Barrel of a double-acting oil cylinder that bends a robot's knee, 120 a year. Normal pressure is 40 bar, with peaks near 90; design for 100. Stroke 80 mm.

From the rear pin's axis, z along the cylinder, pin along y:
- Lug: 6 mm gap, 5 mm pin in a polymer bush, 7 mm outside and 5 mm long. Its cheeks have a 7 mm radius, and a wall closes the gap 6.5 mm from the pin's axis.
- Gland: outer face at z = 124.5, 10 mm long in all. Its 14 mm flange is 2.5 mm thick, its thread M11 x 0.5 over 4 mm, its nose 9.96 mm, with a rubber ring in a groove 0.6 to 1.9 mm from the inner end.
- Piston: 9.94 mm across, 7 mm long, with a rubber ring. Each end is turned down to 7.5 mm over a length of 1.2 mm.
- Two hose elbows on the +y side, one at each end of the stroke. Each has a plain spigot, 2.86 mm across and 1 mm long, and a round foot of 4.8 mm.

The cylinder lies open under the thigh, so it should be slim. Indoor dust, mineral oil.

A slim barrel rules out threaded ports. With a 10 mm bore and 14 mm outside the wall is 2 mm, which is plenty for pressure: 10 MPa × (7² + 5²) / (7² - 5²) = 31 MPa at the bore. It's too thin for a port thread, though, so the elbows are silver-soldered. That points to brass, turned from bar.

Each elbow sits on a 5 mm flat in a socket 3 mm wide and 1.1 mm deep. The socket's floor, 0.4 mm thick, keeps solder out of the bore and has only a 1.2 mm hole. Bore and thread are finished after soldering, as the heat may move them.

The bore's floor follows from the stroke: 124.5 - 10 - 7 - 80 = 27.5 mm. Behind it the bar stays solid. The ports lie 1.2 mm inside each end of the oil space, at 28.7 and 113.3 mm, where the ends of the piston are turned down, so that half of each port stays open at the end of the stroke.

The eye is 5.8 mm thick with a 6 mm radius and a 7 mm hole for the bush.

The part in CadQuery (millimetres):

```python
"""Knee barrel."""

import math
import cadquery as cq

EYE_BUSH = (5, 7, 5)
BARREL_D = 14
BORE_D = 10
EYE_R = 6
EYE_T = 5.8
EYE_FLAT = 9
NECK_D = 10
BARREL_START = 9.5
BARRELS = {"swing": (49.5, 11, (1, 0, 0)), "lift": (64.5, 11, (1, 0, 0)), "knee": (124.5, 27.5, (0, 1, 0))}
GLAND_L = 10
GLAND_FLANGE = 2.5
GLAND_M = 11
GLAND_PITCH = 0.5
GLAND_THREAD = 4
PORT_D, PORT_SEAT, PORT_SPOT, PORT_FROM_END = 1.2, 6.5, 5, 1.2
ELBOW_SOCKET = (3, 1.1)


def hole(at, along, d, depth):
    """A cutter for a hole at one point."""
    return cq.Workplane(cq.Plane(origin=at, normal=along)).circle(d / 2).extrude(depth)


def port_stations(size):
    length, floor, _ = BARRELS[size]
    return floor + PORT_FROM_END, length - GLAND_L - PORT_FROM_END


size = "knee"

length, floor, side = BARRELS[size]
end = length - GLAND_FLANGE
start, core = end - GLAND_THREAD, GLAND_M - GLAND_PITCH

body = (
    cq.Workplane("XZ")
    .moveTo(0, -EYE_R)
    .threePointArc((EYE_R, 0), (NECK_D / 2, math.sqrt(EYE_R**2 - NECK_D**2 / 4)))
    .lineTo(NECK_D / 2, BARREL_START)
    .lineTo(BARREL_D / 2, BARREL_START)
    .lineTo(BARREL_D / 2, end)
    .lineTo(GLAND_M / 2, end)
    .lineTo(GLAND_M / 2, start)
    # From the thread's end to the floor.
    .lineTo(core / 2, start)
    .lineTo(core / 2, start - 0.8)
    .lineTo(BORE_D / 2, start - 1.3)
    .lineTo(BORE_D / 2, floor)
    .lineTo(0, floor)
    .close()
    .revolve(360, (0, 0, 0), (0, 1, 0))
)

flats = (
    cq.Workplane("XY", origin=(0, 0, -EYE_R))
    .pushPoints([(0, EYE_T / 2 + EYE_R), (0, -EYE_T / 2 - EYE_R)])
    .rect(BARREL_D, 2 * EYE_R)
    .extrude(EYE_FLAT + EYE_R)
)
body = body.cut(flats).cut(hole((0, EYE_R, 0), (0, -1, 0), EYE_BUSH[1], 2 * EYE_R))

for z in port_stations(size):
    axis = cq.Vector(0, 0, z)
    out = cq.Vector(*side)
    seat = axis + out * PORT_SEAT
    body = (
        body.cut(hole(seat, out, PORT_SPOT, 1))
        .cut(hole(seat, out * -1, *ELBOW_SOCKET))
        .cut(hole(axis, out, PORT_D, BARREL_D / 2))
    )

result = body
```
